- Seals a plastic cable hood on a motor's flat aluminium side, and seals the 7.5 mm power cable that enters it.
- Datum: the flat, z = 0, at the hood's centre; the cable enters from -x.
- The flat ends at x = 13, where the next casting carries on level with it, and at y = 10, where a 2 mm radius begins.
- Hood: 27 x 21 mm outside, walls 1.6 mm, roof inside at z = 10.4. Its rim ends 1.2 mm above the flat.
- Two round feet on the hood, 4.4 mm across at y = ±7.5, reach the flat. Screws pass through them, in columns set into the hood's long sides, each about 8 mm wide.
- Cable axis: z = 5.3. The front wall has a 7.7 mm notch for it, open downward.
- Behind that wall, a cross wall with the same notch leaves a 3.2 mm slot, 17.8 mm wide, at the rim; towards the roof they shrink by about 0.5 and 0.6 mm.
- The cable can be threaded in before its plug is fitted.
- Splash and dust outside; 6,000 a year.

Two leaks meet at the notch: one along the flat, one round the cable. Two separate seals would leave a gap where they join, so a single nitrile moulding does both.

The flat part follows the hood's rim and widens round the screw columns. It is 1.5 mm thick and is pressed to 1.2 mm. The hood's feet stop on the metal through 4.5 mm holes, so the screws cannot crush the rubber. At the back and on the +y side the flat ends 0.5 mm short of the rim's outer edge, which leaves 1.1 mm of the rim's 1.6 mm on it.

At the front a wall rises to the roof. Its foot, as high as the flat part, is 3.5 mm thick and joins the two without a slit under the 3.2 mm slot. Where the wall leaves the flat part it is 2.7 mm thick, and it tapers with the slot. At the metal it is 18.8 mm wide for 17.8 mm, so it presses on the hood's sides. It is also 0.3 mm too tall, so it presses on the roof.

A wall that tapered from 3.5 mm at the metal would be too full. Rubber changes its shape but not its volume: such a wall holds about 490 mm³, and the slot, with the 1.2 mm below it, has about 420 mm³ round the cable. The rest could only bulge into the hood, under the cross wall and through its notch, and might keep the hood's feet off the metal. The thinner wall holds about 400 mm³ with its foot, which leaves about 20 mm³ for it to swell into.

The cable's hole is 7 mm for a 7.5 mm jacket and has no slit, since the cable is threaded in first. A small block in front of the wall fills the notch below the cable.

A side core in the mould forms the hole.

CAD program (FreeCAD, mm):

```python
"""Hood seal. A flat seal with a wall that closes round the cable."""

import math

import FreeCAD as App
import Part
from FreeCAD import Vector

POWER_CABLE_D = 7.5
HOOD_L = 27
HOOD_W = 21
HOOD_H = 12
HOOD_WALL = 1.6
HOOD_DRAFT = 2
HOOD_R = 1.2
HOOD_SCREW_Y = 7.5
HOOD_NOTCH_W = 5.6
HOOD_FOOT_D = 4.4
HOOD_CABLE_H = 5.3
HOOD_SEAL_T, SEAL_SQUEEZE, SEAL_WALL, SEAL_HOLE, SEAL_OVERSIZE = 1.2, 0.3, 3.2, 7, 1
SEAL_ROOM = 0.4  # the wall is thinner than its slot, so that it can swell when it is pressed
HOOD_SCREWS = ((0, HOOD_SCREW_Y), (0, -HOOD_SCREW_Y))


def rounded_rectangle(length, width, radius, x=0, z=0):
    """Wire of a rectangle with round corners, centred on (x, 0) at height z."""
    dx, dy = length / 2 - radius, width / 2 - radius
    arcs = [
        Part.makeCircle(radius, Vector(x + cx, cy, z), Vector(0, 0, 1), angle, angle + 90)
        for cx, cy, angle in ((dx, dy, 0), (-dx, dy, 90), (-dx, -dy, 180), (dx, -dy, 270))
    ]
    edges = []
    for i, arc in enumerate(arcs):
        following = arcs[(i + 1) % 4]
        start = arc.valueAt(arc.LastParameter)
        end = following.valueAt(following.FirstParameter)
        edges += [arc, Part.makeLine(start, end)]
    return Part.Wire(edges)


def screw_notches(width):
    """Round-ended notches from both sides of the hood to its screws."""
    r = width / 2
    a, b = Vector(-r, HOOD_SCREW_Y, 0), Vector(r, HOOD_SCREW_Y, 0)
    c, d = Vector(r, HOOD_W / 2, 0), Vector(-r, HOOD_W / 2, 0)
    notch = Part.Face(Part.Wire([
        Part.Arc(a, Vector(0, HOOD_SCREW_Y - r, 0), b).toShape(),
        Part.makeLine(b, c),
        Part.makeLine(c, d),
        Part.makeLine(d, a),
    ]))
    return [notch, notch.rotated(Vector(0, 0, 0), Vector(0, 0, 1), 180)]


HOOD_NECK, SEAL_HOLE_H = HOOD_NOTCH_W + 2.4, HOOD_CABLE_H + SEAL_SQUEEZE / 2

front = -HOOD_L / 2
wall_x = front + HOOD_WALL + SEAL_WALL / 2
wall_w = HOOD_W - 2 * HOOD_WALL + SEAL_OVERSIZE
flat_t = HOOD_SEAL_T + SEAL_SQUEEZE

opening = Part.Face(rounded_rectangle(HOOD_L - 2 * HOOD_WALL, HOOD_W - 2 * HOOD_WALL, 0.8))
for notch in screw_notches(HOOD_NECK):
    opening = opening.cut(notch)

seal = Part.Face(rounded_rectangle(HOOD_L, HOOD_W, HOOD_R)).extrude(Vector(0, 0, flat_t))
seal = seal.cut(opening.extrude(Vector(0, 0, flat_t)))
for x, y in HOOD_SCREWS:
    seal = seal.cut(Part.makeCylinder(HOOD_FOOT_D / 2 + 0.05, flat_t, Vector(x, y, 0)))

# the wall's foot joins it to the flat part without a slit
foot_l = SEAL_WALL + SEAL_SQUEEZE
foot = Part.makeBox(foot_l, wall_w, flat_t, Vector(wall_x - foot_l / 2, -wall_w / 2, 0))

wall_l = SEAL_WALL - SEAL_ROOM
wall_h = HOOD_H - HOOD_WALL + SEAL_SQUEEZE
inset = wall_h * math.tan(math.radians(HOOD_DRAFT))
wall = Part.makeLoft([
    rounded_rectangle(wall_l, wall_w, 0.9, wall_x),
    rounded_rectangle(wall_l - 2 * inset, wall_w - 2 * inset, 0.9 - inset, wall_x, wall_h),
], True, True)

block_w = POWER_CABLE_D + 0.4
block = Part.makeBox(HOOD_WALL + 1, block_w, HOOD_CABLE_H - POWER_CABLE_D / 4, Vector(front + 0.3, -block_w / 2, 0))

seal = seal.fuse(foot).removeSplitter()
seal = seal.fuse(wall).removeSplitter()
seal = seal.fuse(block).removeSplitter()
seal = seal.cut(Part.makeCylinder(SEAL_HOLE / 2, HOOD_WALL + SEAL_WALL + 1, Vector(front, 0, SEAL_HOLE_H), Vector(1, 0, 0)))

result = seal.removeSplitter()
Part.show(result)
```
